Both ends of a wound stator need a piece that carries the wire round the teeth. 3,600 a year, two per motor. Datum: the core's end face.

The core has twelve teeth, 2.8 mm wide, at 15° and every 30°, from a 22 mm bore out to slot backs 17.3 mm from the axis. The slots are lined with film, which the piece must hold in endways. Each tooth takes 12 turns of 0.7 mm wire, 0.75 mm over the enamel, in two layers.

At the rear, both ends of each coil stand upright at radius 17.56 mm, 6.3° to one side of the tooth's middle and 8.8° to the other. They enter a ring-shaped circuit board, 0.8 mm thick, that lies 3.5 mm above the core, and end 0.3 mm beyond it. Four radial slots in its rim, 1.2 mm wide, at 45° and every 90°, end at radius 17.1 mm and should locate it before it meets the wires.

Room: 38 mm diameter, 5.3 mm high at the rear and 3.8 mm at the front. There, four 2.2 mm holes on a 35.6 mm circle, at 45° and every 90°, go 1.4 mm deeper. It must survive soldering nearby and a hot winding.

Twelve saddles, a ring and fine grooves in one insulating piece call for injection moulding. PBT-GF30 stays stiff near a hot winding. The shape is made to serve both ends, so one mould is enough.

Half-round caps of 1.55 mm radius lead the wire over each tooth without a sharp bend, and they close the ends of the slot liners. Cheeks 3 mm high keep the turns out of the bore.

The outer ring, 37.4 mm wide and 3.5 mm high, carries the circuit board. Its grooves are 0.66 mm wide at the foot and 0.73 mm at the top, so a wire end, 0.75 mm over the enamel, stays where it is pressed in, right under its hole.

Four tabs reach 2 mm into every third slot and centre the piece on the core. Four chamfered pegs, 1.1 mm thick and 1.5 mm high, catch the board first. At the front they stand idle in the four holes, 0.2 mm short of the bottom. The ring, cheeks and grooves have 0.6° draft, but only 0.2° on the flanks of the ring's twelve inward lands, and a flat on the rim sinks the gate's mark.

The part in CadQuery (millimetres):

```python
"""Coil insulator. Lies on the core's end at z = 0; the wire runs over its half-round caps, which also shut in the slot liners."""

import math
import cadquery as cq

SLOTS = 12
SLOT_ANGLE = 360 / SLOTS
TOOTH_W = 2.8
YOKE_U = 17.3
APEX_R = 1
WIRE = 0.7
WIRE_PITCH = 0.75
STAND_OFF = 0.15  # coat, liner and enamel lie between iron and copper
CAP_R = TOOTH_W / 2 + STAND_OFF
COIL_U = YOKE_U - STAND_OFF - WIRE / 2
LAYER_V = (CAP_R + WIRE_PITCH / 2, CAP_R + 1.5 * WIRE_PITCH)
LEAD_CRANKS = (0.65, 0.55)  # bring the start and the end of a coil out to one circle
GROOVE_W = WIRE - 0.04
RING_D, RING_H, GATE_FLAT = 37.4, 3.5, 18.5  # the flat sinks the gate's vestige
CHEEK_U, CHEEK_T, CHEEK_W, CHEEK_H = 11.15, 0.8, 4, 3
TAB_U, TAB_W, TAB_H, TAB_PLAY = 16.5, 1.8, 2, 0.05
PEG_D, PEG_H, PEG_CIRCLE = 1.1, 1.5, 35.8  # the pegs centre the link ring before it meets the coil ends
DRAFT = 0.6
LEAD_IN = 0.3


def turned(point, angle):
    """A point turned about the shaft's axis."""
    c, s = math.cos(math.radians(angle)), math.sin(math.radians(angle))
    return (point[0] * c - point[1] * s, point[0] * s + point[1] * c, *point[2:])


TOOTH_ANGLES = [SLOT_ANGLE * (k + 0.5) for k in range(SLOTS)]


def lead_places():
    """Where the start and the end of a coil stand in the rear insulator, as (u, v)."""
    return [(COIL_U + LEAD_CRANKS[0], LAYER_V[0]), (COIL_U + LEAD_CRANKS[1], -LAYER_V[1])]


wall_u = YOKE_U - STAND_OFF
bay = [(TAB_U, -TAB_W / 2), (TAB_U, TAB_W / 2), *(turned((wall_u, v), SLOT_ANGLE / 2) for v in (-3.3, 3.3))]
inside = [turned(corner, k * SLOT_ANGLE) for k in range(SLOTS) for corner in bay]
rise = RING_H * math.tan(math.radians(DRAFT))
grow = 1 + rise / TAB_U

gate = (
    cq.Workplane("XZ")
    .polyline([(GATE_FLAT, 0), (RING_D, 0), (RING_D, RING_H), (GATE_FLAT - rise, RING_H)])
    .close()
    .extrude(RING_D / 2, both=True)
)
bore = (
    cq.Workplane("XY")
    .polyline(inside)
    .close()
    .workplane(offset=RING_H)
    .polyline([(x * grow, y * grow) for x, y in inside])
    .close()
    .loft(ruled=True)
)
insulator = cq.Workplane("XY").circle(RING_D / 2).extrude(RING_H, taper=DRAFT).cut(gate).cut(bore)

cheek = (
    cq.Workplane("XY")
    .center(CHEEK_U + CHEEK_T / 2, 0)
    .rect(CHEEK_T, CHEEK_W)
    .extrude(CHEEK_H, taper=DRAFT)
)
tooth = (
    cq.Workplane("YZ", origin=(CHEEK_U + CHEEK_T / 2, 0, 0))
    .moveTo(CAP_R, 0)
    .threePointArc((0, CAP_R), (-CAP_R, 0))
    .close()
    .extrude(YOKE_U - CHEEK_U - CHEEK_T / 2)
    .union(cheek)
)
for angle in TOOTH_ANGLES:
    insulator = insulator.union(tooth.rotate((0, 0, 0), (0, 0, 1), angle))

# Grooves hold both ends of each coil upright, under their holes in the link ring
grooves = (
    cq.Workplane("XY")
    .pushPoints([(u - GROOVE_W / 2, v) for u, v in lead_places()])
    .slot2D(2 * GROOVE_W, GROOVE_W)
    .extrude(RING_H, taper=-DRAFT)
)
for angle in TOOTH_ANGLES:
    insulator = insulator.cut(grooves.rotate((0, 0, 0), (0, 0, 1), angle))

# Tabs into the liner of every third slot centre it on the core; pegs hold the link ring
apex = wall_u / math.cos(math.radians(SLOT_ANGLE / 2)) - TAB_PLAY
flank = apex - TAB_W / 2 * math.tan(math.radians(SLOT_ANGLE / 2))
tab_profile = (
    cq.Sketch()
    .polygon([
        (TAB_U, -TAB_W / 2),
        (flank, -TAB_W / 2),
        (apex, 0),
        (flank, TAB_W / 2),
        (TAB_U, TAB_W / 2),
        (TAB_U, -TAB_W / 2),
    ])
    .vertices(">X")
    .fillet(APEX_R)
    .reset()
)
tab = cq.Workplane("XY").placeSketch(tab_profile).extrude(-TAB_H).edges("<Z").chamfer(LEAD_IN)
for angle in (0, 90, 180, 270):
    insulator = insulator.union(tab.rotate((0, 0, 0), (0, 0, 1), angle))

pegs = (
    cq.Workplane("XY", origin=(0, 0, RING_H))
    .polarArray(PEG_CIRCLE / 2, 45, 360, 4)
    .circle(PEG_D / 2)
    .extrude(PEG_H)
    .edges(">Z")
    .chamfer(LEAD_IN)
)
result = insulator.union(pegs)
```
